Heights are measured down from the underside of a coffee kiosk's worktop.

- Drops used coffee grounds from the machine above into a waste bin, and brings five drain hoses to the same bin.
- Above: a 96 mm hole in the 2 mm stainless worktop; the machine's own outlet is 90 mm.
- Below: the bin's rim, at 410 mm. The bin slides out to the rear and must not be tied to any hose.
- Drains: three come from appliances on the worktop, one leaves the ice maker at 328 mm, one leaves a spill pan at 341 mm. All flow by gravity, through 14 mm hoses on 10 mm spigots, from the front.
- A sensor bracket is attached on the left at 316 to 318 mm.
- Wet grounds, milk and hot rinse water, daily.
- One per kiosk, 100 a year.

Wet grounds stick to any ledge, so the bore should match the hole above it. Stock 304 tube of 100 mm with a 2 mm wall has exactly 96 mm inside. Sawn to length and welded under the worktop, it needs no forming.

It is 398 mm long and ends 12 mm above the bin's rim, so the bin slides out beneath it. Because the drains end on the tube and not on the bin, nothing has to be unplugged.

Five 10 mm holes in a row down the front take the spigots. The spill pan is the lowest source, so it gets the lowest hole, at 383 mm, with 41 mm of fall. The ice maker's is at 358 mm, with 30 mm of fall. The worktop's three drains enter at 268, 298 and 328 mm, which leaves the bracket's height free. Steps of 25 and 30 mm give each hose room for a clip.

The part in CadQuery (millimetres):

```python
"""Grounds chute. Here z runs up from the ground under the kiosk: the worktop's underside is at z = 1018, and the front is toward -y."""

import cadquery as cq

TUBE = 40
WAIST_Z = 978
SHEET = 2
ARM_PLATE_Z = WAIST_Z + TUBE
CHUTE_D = 100
CHUTE_Z = 620
DRAIN_D = 10
DRAIN_Z = (635, 660, 690, 720, 750)

tube = (
    cq.Workplane("XY", origin=(0, 0, CHUTE_Z))
    .circle(CHUTE_D / 2)
    .circle(CHUTE_D / 2 - SHEET)
    .extrude(ARM_PLATE_Z - CHUTE_Z)
)

drains = (
    cq.Workplane("XZ", origin=(0, -CHUTE_D / 2, 0))
    .pushPoints([(0, z) for z in DRAIN_Z])
    .circle(DRAIN_D / 2)
    .extrude(-2 * SHEET)
)

result = tube.cut(drains)
```
